Oil at 10 bar has to pass between a port on the side of a feed box and a hose connection round the corner, both on the same moving table. Take the port's face and axis as datum: the first fitting's socket, for 10 mm tube, bottoms 10 mm in front of the face, and its nut ends at 26 mm. The second socket points sideways at the same height, with its axis 102 mm in front of the face and its floor 528 mm to the side; a post with a 10.2 mm hole steadies the line 467 mm to the side, and past it the line alone carries the hose connection. Each double stroke moves about 4 cm³ in 0.2 s. Two lines run one above the other, so 60 are needed a year, in coolant mist.

Port and post do not move against each other, so a rigid pipe does the job. It also carries the hose connection, 61 mm past the post. One right-angle bend joins the two sockets.

The fittings call for 10 mm tube. With a 1 mm wall the bore is 8 mm, and 10 bar gives a hoop stress of 1 x 8 / (2 x 1) = 4 MPa. The flow of 4 cm³ in 0.2 s runs at about 0.4 m/s, so the pipe hardly delays the stroke.

The bend has a centre-line radius of 30 mm, three times the tube, which bends without flattening on ordinary tooling. It starts 72 mm from the port's face and so leaves 46 mm of straight tube behind the nut, to slide the nut back and enter the socket squarely.

Mild steel hydraulic tube takes a cutting ring well; paint protects it from the coolant.

The part in CadQuery (millimetres):

```python
"""Feed pipe."""

import cadquery as cq

FEED_BOX_Y = (1153, 1443)
FEED_PIPE_X = 272
FEED_PIPE_Y = 1545
FEED_PIPE_END = -256


def bent(corners, r, d, bore):
    """A tube bent through the corners."""
    (x0, y0), (x1, y1), (x2, y2) = corners
    path = (
        cq.Workplane("XY")
        .moveTo(x0, y0)
        .lineTo(x1, y1 - r)
        .tangentArcPoint((x1 - r, y1), relative=False)
        .lineTo(x2, y2)
    )
    return cq.Workplane("XZ", origin=(x0, y0, 0)).circle(d / 2).circle(bore / 2).sweep(path)


FEED_PIPE = [(0, 10), (0, FEED_PIPE_Y - FEED_BOX_Y[1]), (FEED_PIPE_END - FEED_PIPE_X, FEED_PIPE_Y - FEED_BOX_Y[1])], 30, 10, 8

result = bent(*FEED_PIPE)
```
